- Peels a dough sheet off the underside of a smooth steel roller, 25 mm across and 145 mm long, in a hand-cranked pasta machine.
- Datum: the roller's axis. The roller's underside moves backward, toward the scraper's holder.
- Holder: a steel bar whose flat top lies 16.8 mm below the axis, from 15.2 to 22.8 mm behind it. It has five 2.1 mm rivet holes, 19 mm behind the axis, at 32 mm pitch about the middle.
- Side plates stand 74 mm either side of the middle.
- On one of the two rollers the axis swings through a half circle of 1.35 mm radius about the datum: from 1.35 mm in front of it, through 1.35 mm below it, to 1.35 mm behind it. Contact must hold throughout.
- Wanted force: about 10 N at rest, 40 N at most.
- Touches dough; brushed clean dry.
- 200,000 a year.

A blade that follows a roller through 1.35 mm must be a spring, so it is 0.2 mm stainless spring strip (301), stamped in a progressive die.

The edge meets the roller at its lowest point and faces the oncoming surface. From there the blade slopes down at about 16° to the bar's top, where 8 mm lies flat for the rivets. It is 145 mm long, as long as the roller, which leaves 1.5 mm at each side plate.

About 15.8 mm is free to bend, so the stiffness is 3 × 190,000 × 0.097 / 15.8³ = 14 N/mm. The die bends the blade further than it sits; 0.9 mm of that left as preload gives about 12 N. The 1.35 mm drop adds 19 N, to about 31 N. Bending stress is then near 510 MPa, which spring-hard 301 carries. At both ends of the swing the edge touches 1.35 mm beside the roller's lowest point, where the surface is 12.5 − √(12.5² − 1.35²) = 0.07 mm higher; the 0.9 mm of preload takes that up.

CAD program (FreeCAD, mm):

```python
"""Scraper. The spring blade; its bar backs it along the whole roller"""

import math
import FreeCAD as App
import Part
from FreeCAD import Vector

HALF = 74  # from the middle to the inner face of a plate
BOSS_H = 0.5
BUSH_COLLAR = 0.8
END_PLAY = 0.4
BOSS_AT = HALF - BOSS_H
ROLL_END = BOSS_AT - BUSH_COLLAR - END_PLAY / 2
ROLLER_D = 25
BLADE_T, BLADE_LOW, BAR_T = 0.2, -16.7, 1.2
BAR_LOW = BLADE_LOW - (BLADE_T + BAR_T) / 2
SCRAPER = [(0, -ROLLER_D / 2 - 0.095), (14.5, BLADE_LOW), (22.5, BLADE_LOW)]
BEND_R = 1.2  # inside the bend
RIVET_HOLE = 2.1
RIVET_AT = 19
RIVET_PITCH = 32
RIVET_COUNT = 5
RIVETS = [RIVET_PITCH * (k - (RIVET_COUNT - 1) / 2) for k in range(RIVET_COUNT)]

# half the blade's thickness to each side of its middle line
(x0, y0), (x1, y1), (x2, y2) = SCRAPER
slope = math.atan2(y1 - y0, x1 - x0)
h = BLADE_T / 2
dx, dy = -h * math.sin(slope), h * math.cos(slope)
miter = -h * math.tan(slope / 2)
inner = (x1 + miter, y1 + h)
outer = (x1 - miter, y1 - h)


def nearest_edge(shape, point):
    return min(shape.Edges, key=lambda e: e.CenterOfMass.distanceToPoint(point))


outline = [
    (x0 + dx, y0 + dy), inner, (x2, y2 + h),
    (x2, y2 - h), outer, (x0 - dx, y0 - dy),
]
profile = Part.makePolygon([Vector(x, y, -ROLL_END) for x, y in outline + outline[:1]])
strip = Part.Face(profile).extrude(Vector(0, 0, 2 * ROLL_END))
strip = strip.makeFillet(BEND_R, [nearest_edge(strip, Vector(*inner, 0))])
strip = strip.makeFillet(BEND_R + BLADE_T, [nearest_edge(strip, Vector(*outer, 0))])

rivet_holes = [
    Part.makeCylinder(
        RIVET_HOLE / 2, 3 * BAR_T,
        Vector(RIVET_AT, BAR_LOW - 1.5 * BAR_T, z), Vector(0, 1, 0),
    )
    for z in RIVETS
]

result = strip.cut(rivet_holes)
Part.show(result)
```
